Under a 250 g camera drone, this cover protects the belly electronics, and the drone stands partly on it. Taking x from the centre plane, y toward the tail and z up from the ground (mm), it meets a flat floor at z 10.1, outside 1 mm lips that span 33.5 across and y -52.75 to 32.75, with screw bosses at (±8.5, -47.5) and (±10.5, 28) that reach down to z 5.4 and take 1.7 mm screws with heads 3.2 across and 1.4 high; above it are a video board that gives off 1.5 W round (-2, -27), reaching down to z 4.7, a 5.6 lens at (0, -3) that looks down, a push button 11 x 5.6 at (0, 14) whose face stands at z 2.3, a memory card that comes out to the left at y -25, and an 11 wide battery latch that leaves over the rear edge, underside at z 7.7. It is used outdoors in dry weather, and 60,000 are made a year.

The cover must stay shallow, let heat out and give access to four things. It is injection moulded in ABS, 1.1 mm thick, with sides that lean by 12 degrees and leave the mould easily.

The belly lies 2.9 mm above the ground on four narrow feet, so air can reach the vents. These are fourteen slots of 12 x 1.3 mm under the video board, about 210 mm² in all, between eight fins 0.9 mm high.

A rim round the button reaches down to z 2.0, 0.3 mm beyond the button's face, so a flat thing wider than the rim can't press it if it gets between the feet; flat ground stays 2.3 mm away. The lens looks through a flared hole. A scoop in the left side takes a fingertip at the card, with a sill behind it. The rear edge is notched 12 mm wide for the latch.

Four wells, 1.5 mm deep, sink the 1.4 mm screw heads just below the belly's face, so that they catch on nothing. Of the cover, only the feet touch the ground: the fins and the rim end 2.0 mm above it.

The part in CadQuery (millimetres):

```python
"""Belly cover."""

import math
import cadquery as cq

WALL = 1.1
RIB = 1.0
DRAFT = 1.0
CORE_DRAFT = 0.6
SHUT_OFF = 4  # lean of the edges at which a mould's halves meet
COVE = 0.5
CLEAR_D = 1.9
WELL_D = 3.6  # takes a screw's head
BELLY_Z = 2.9
FLOOR_Z = 10.1  # underside of the lower body
COVER_SEAT = 1.5  # depth of the screws' wells
LATCH_W = 11
LATCH_Z = 7.7
VIDEO_Z = 6.7
CARD_SOCKET, CARD_Y = (13.5, 12.4, 1.5), -25  # push-push, under the board: a microSD card (15 x 11 x 1) ends flush with the belly cover's left side
CARD_SCOOP = ((-20.3, CARD_Y), 10, 13)  # takes a fingertip
FLOW_Y = -3
FLOW_LENS = 5.6
SWITCH_Y = 14
BUTTON = (11, 5.6)
BUTTON_GUARD = 2  # a rim stands so far round the button, and higher than it
BELLY = [(18, -54, 5), (18, 34, 4)]
BELLY_LEAN = 12
BELLY_SCREWS = [(8.5, -47.5), (10.5, 28)]
BELLY_SEAT = BELLY_Z + COVER_SEAT
FINS, FIN_PITCH, FIN_H, FIN_Y = 8, 3.4, 0.9, (-43, -11)
VENT_W, VENT_Y = 1.3, (-35, -19)
FOOT, FEET = (2, 11), [(14.7, 26), (14.7, -41)]  # the front pair carries when the arms are folded


def slope(angle):
    return math.tan(math.radians(angle))


def flipped(corners):
    return [(-c[0], *c[1:]) for c in corners]


def pairs(spots):
    """Each spot and its mirror image."""
    return [*spots, *flipped(spots)]


def whole(half):
    """A symmetric outline from its right half."""
    return [*half, *flipped(half)[::-1]]


def oblong(middle, width, length, radius=0):
    return [(middle[0] + i * width / 2, middle[1] + j * length / 2, radius) for i, j in ((-1, -1), (1, -1), (1, 1), (-1, 1))]


def outline(corners, z, inset=0.0):
    """The wire round a rectangle's corners (counterclockwise), with their radii, moved in all round by inset."""
    points = [cq.Vector(c[0], c[1], z) for c in corners]
    ways = [(b - a).normalized() for a, b in zip(points, points[1:] + points[:1])]
    bends = []
    for k, corner in enumerate(corners):
        before, after = ways[k - 1], ways[k]
        inward = after - before
        tip = points[k] + inward * inset
        r = corner[2] - inset if corner[2] else 0
        bends.append((tip - before * r, tip + inward * (r * (1 - math.sqrt(0.5))), tip + after * r, r))
    edges = []
    for (start, middle, end, r), following in zip(bends, bends[1:] + bends[:1]):
        if r:
            edges.append(cq.Edge.makeThreePointArc(start, middle, end))
        edges.append(cq.Edge.makeLine(end, following[0]))
    return cq.Wire.assembleEdges(edges)


def prism(corners, start, end, inset=0.0):
    """Extrudes an outline from start to end."""
    return cq.Workplane(obj=cq.Solid.extrudeLinear(outline(corners, start, inset), [], cq.Vector(0, 0, end - start)))


def drafted(corners, root, tip, inset=0.0, lean=DRAFT):
    """Extrudes an outline from root to tip, narrowing by the draft."""
    wires = [outline(corners, root, inset), outline(corners, tip, inset + abs(tip - root) * slope(lean))]
    return cq.Workplane(obj=cq.Solid.makeLoft(wires, True))


def hollow(corners, mouth, floor, inset=0.0, lean=CORE_DRAFT):
    """A drafted room whose floor is rounded into its walls."""
    return drafted(corners, mouth, floor, inset, lean).faces("<Z").edges().fillet(COVE)


def pegs(spots, d, root, tip, lean=CORE_DRAFT):
    """Round bosses, or the cores of holes: d across at the tip, wider by the draft at the root."""
    height = tip - root
    return (
        cq.Workplane("XY", origin=(0, 0, root))
        .pushPoints(spots)
        .circle(d / 2 + height * slope(lean))
        .extrude(height, taper=lean)
    )


def screw_cups(body, spots, outside, root, seat, joint, well=WELL_D, clear=CLEAR_D):
    """Wells that sink a screw's head, from outside to seat, in cups that stand from root to joint."""
    return (
        body.union(pegs(spots, well + 2 * RIB, root, joint))
        .cut(pegs(spots, well, outside, seat))
        .cut(pegs(spots, clear, seat, joint, 0))
    )


def belly_notches():
    """In the belly cover: the way of the battery's latch, and the scoop at the memory card."""
    latch = drafted(oblong((0, BELLY[1][1]), LATCH_W + 1, 8), FLOOR_Z, LATCH_Z - 0.4, -0.15, SHUT_OFF)
    scoop = drafted(oblong(*CARD_SCOOP, 0.6), FLOOR_Z, BELLY_Z - 1, -0.3, SHUT_OFF)
    return latch.union(scoop)


inside = BELLY_Z + WALL
cover = drafted(whole(BELLY), FLOOR_Z, BELLY_Z, lean=BELLY_LEAN).faces("<Z").edges().fillet(1.5)
cover = cover.cut(hollow(whole(BELLY), FLOOR_Z, inside, WALL + 0.05, BELLY_LEAN))

fins = (
    cq.Workplane("XY", origin=(0, sum(FIN_Y) / 2, BELLY_Z))
    .rarray(FIN_PITCH, 1, FINS, 1)
    .slot2D(FIN_Y[1] - FIN_Y[0], 1.3, 90)
    .extrude(-FIN_H, taper=5)
)
vents = (
    cq.Workplane("XY", origin=(0, sum(VENT_Y) / 2, BELLY_Z))
    .rarray(FIN_PITCH, VENT_Y[1] - VENT_Y[0], FINS - 1, 2)
    .slot2D(12, VENT_W, 90)
    .extrude(WALL)
)
cover = cover.union(fins).cut(vents)

for middle in pairs(FEET):
    cover = cover.union(drafted(oblong(middle, *FOOT, 0.8), BELLY_Z + 0.6, 0, lean=3))

sill_x = CARD_SCOOP[0][0] + CARD_SCOOP[1] / 2
sill = oblong((sill_x, CARD_Y), 2 * RIB, CARD_SCOOP[2] + 2 * RIB)
cover = cover.union(drafted(sill, inside - 0.3, VIDEO_Z - CARD_SOCKET[2] - 0.2))
cover = cover.cut(belly_notches())

guard = oblong((0, SWITCH_Y), *BUTTON, 2.6)
cover = cover.union(drafted(guard, BELLY_Z, BELLY_Z - FIN_H, -BUTTON_GUARD - 1.3, 10))
cover = cover.cut(drafted(guard, BELLY_Z - FIN_H, BELLY_Z, -BUTTON_GUARD - 0.2, 10))

cover = screw_cups(cover, pairs(BELLY_SCREWS), BELLY_Z, inside, BELLY_SEAT, BELLY_SEAT + RIB)
cover = cover.cut(pegs([(0, FLOW_Y)], FLOW_LENS + 0.4, BELLY_Z, inside, 30))
cover = cover.cut(prism(guard, BELLY_Z, inside, -0.2))

result = cover
```
